A press's stroke is set by turning an eccentric bush on the crank pin. Design the bush. Lengths in mm, forward from the shaft's collar.

- Pin: 79.95 across, 12.75 off the shaft's axis, with a 2 mm root radius at the collar.
- The rod's bronze liner, bore 120, runs on the bush from 1 to 73. The rod must not wander forward.
- Stroke: from 5 or less to 45 or more, in steps of 4 at most, readable from the front.
- A lock ring, 116 across, cannot turn on the pin. A nut presses it against the bush's front at 90 and the bush against the collar. The ring's face is cut to match the bush. A dot on its rim, on the side of the pin's throw, is the index for the stroke.
- The setter turns the bush by an 8 mm tommy bar.
- Load: 200 kN across the pin, at 160 rpm, oiled.
- One per press, 60 a year.

With a throw of 12.25 mm the strokes run from 2 x (12.75 - 12.25) = 1 mm to 2 x (12.75 + 12.25) = 50 mm.

The force can turn the bush with 200 kN x 12.25 mm = 2450 N m. Face teeth hold that without slip. Forty-eight of them give steps of 3.2 mm at most; 36 would give 4.3 mm. Each tooth carries about 1 kN. At their mean radius of 52 mm that is 47 kN in all, and the 45-degree flanks part ring and bush with up to as much, so the nut must clamp them with more than 47 kN.

The running part is 119.9 mm across, and its thinnest wall is 7.7 mm. In front of it a 156 mm disc keeps the rod in place. The disc has six tommy holes and a scale with a tick for every second tooth, which shows outside the lock ring. From tick to tick the stroke changes by anything from 0.4 to 6.4 mm, so bare ticks would not tell it. Each has its stroke beside it to the nearest millimetre, in figures 3 mm high, from 50 on the disc's widest side to 1 on its narrowest; the first two ticks both read 50. The figures are engraved before nitriding. The tommy holes are 8.5 mm across, as 8 mm would leave the bar no play. A chamfer at the rear clears the pin's root.

I turn it from 42CrMo4 and mill the teeth. Nitriding hardens it with little distortion, so the teeth need no grinding. The bore and the running face are ground.

The part in CadQuery (millimetres):

```python
"""Eccentric bush. The origin is on the crank pin's axis, in the teeth's middle plane.
z runs to the rear, and the shaft's collar is at z = 90. COLLAR_X0, DIAL_X and TEETH_X are measured to the rear from the middle of the rod's eye."""

import math
import cadquery as cq

PIN_THROW, BUSH_THROW = 12.75, 12.25
PIN_D = 80
BUSH_D = 120
EYE_W = 72
COLLAR_X0 = 37
RUN = 0.1
DIAL_D, DIAL_X = 156, -50
TICK_W, TICK_DEEP, TICK_RS, TICK_STEP = 1.2, 0.3, (61.5, 64), 15  # the stroke's scale, a tick for every second tooth
FIGURE_W, FIGURE_H, FIGURE_LINE, FIGURE_PITCH, FIGURE_TURN = 1.8, 3, 0.4, 2.4, 4  # the last: degrees from a tick to its stroke
# The lines of 0 to 9, each from corner to corner: 0 and 1 are the lower left and right, 2 and 3 the middle ones, 4 and 5 the upper ones
FIGURES = ["01 15 54 40", "15", "45 53 32 20 01", "45 51 10 23", "42 23 51", "54 42 23 31 10", "54 40 01 13 32", "45 51", "01 15 54 40 23", "32 24 45 51 10"]
TEETH = 48
TEETH_X = -53
TEETH_TIP = 1.2
RING_D = 116


def polar(r, degrees):
    return r * math.cos(math.radians(degrees)), r * math.sin(math.radians(degrees))


def disc(d, z0, z1, x=0):
    return cq.Workplane("XY", origin=(x, 0, z0)).circle(d / 2).extrude(z1 - z0)


def face_teeth():
    """Radial 90 degree vees, whose flanks meet on the axis at z = 0, for a face that looks down."""
    r = RING_D / 2 + 2
    deep = r * math.tan(math.pi / TEETH / 2)

    def corners(k):
        half = deep * k + TEETH_TIP
        return [(0, deep * k), (half, -TEETH_TIP), (-half, -TEETH_TIP)]

    vee = (
        cq.Workplane("YZ", origin=(0.7 * r, 0, 0))
        .polyline(corners(0.7)).close()
        .workplane(offset=0.3 * r)
        .polyline(corners(1)).close()
        .loft(ruled=True)
        .val()
    )
    return cq.Workplane("XY").polarArray(0, 0, 360, TEETH).eachpoint(lambda loc: vee.moved(loc))


dial, eye = DIAL_X - TEETH_X, -EYE_W / 2 - 0.2 - TEETH_X
BUSH_END = COLLAR_X0 - TEETH_X
TEETH_BORE = PIN_D + 12

bush = (
    disc(RING_D, -TEETH_TIP, dial)
    .cut(face_teeth())
    .union(disc(DIAL_D, dial, eye, BUSH_THROW).edges("%CIRCLE").chamfer(1))
    .union(disc(BUSH_D - RUN, eye, BUSH_END, BUSH_THROW).faces(">Z").edges().chamfer(1))
    .cut(disc(PIN_D, -TEETH_TIP, BUSH_END))
    .cut(disc(TEETH_BORE, -TEETH_TIP, dial))
)
bush = bush.faces(">Z").edges(cq.selectors.RadiusNthSelector(0)).chamfer(2)  # clears the pin's root

# tommy holes, with play for an 8 mm bar
for k in range(6):
    x, y = polar(1, 30 + 60 * k)
    start = (BUSH_THROW + x * DIAL_D / 2, y * DIAL_D / 2, (dial + eye) / 2)
    plane = cq.Plane(origin=start, xDir=(0, 0, 1), normal=(-x, -y, 0))
    bush = bush.cut(cq.Workplane(plane).circle(8.5 / 2).extrude(14))

ticks = (
    cq.Workplane("XY", origin=(0, 0, dial))
    .polarArray(sum(TICK_RS) / 2, 0, 180, 180 // TICK_STEP + 1)
    .slot2D(TICK_RS[1] - TICK_RS[0] + TICK_W, TICK_W)
    .extrude(TICK_DEEP)
)

# each tick's stroke, to the nearest millimetre; it reads from the front, with its top outward
wide, high = FIGURE_W - FIGURE_LINE, (FIGURE_H - FIGURE_LINE) / 2  # from corner to corner
lines = []
for angle in range(0, 181, TICK_STEP):
    x, y = polar(BUSH_THROW, angle)
    stroke = f"{2 * math.hypot(PIN_THROW + x, y):.0f}"
    x, y = polar(sum(TICK_RS) / 2, angle + FIGURE_TURN)
    plane = cq.Plane(origin=(x, y, dial), xDir=(-y, x, 0), normal=(0, 0, -1))
    for k, figure in enumerate(stroke):
        middle = FIGURE_PITCH * (k - (len(stroke) - 1) / 2)
        for ends in FIGURES[int(figure)].split():
            (u0, v0), (u1, v1) = [(int(corner) % 2 - 0.5, int(corner) // 2 - 1) for corner in ends]
            place = cq.Workplane(plane).center(middle + wide * (u0 + u1) / 2, high * (v0 + v1) / 2)
            size = wide * abs(u1 - u0) + FIGURE_LINE, high * abs(v1 - v0) + FIGURE_LINE
            lines.append(place.box(*size, 2 * TICK_DEEP, combine=False).val())
bush = bush.cut(cq.Workplane("XY").newObject(lines))

result = bush.cut(ticks)
```
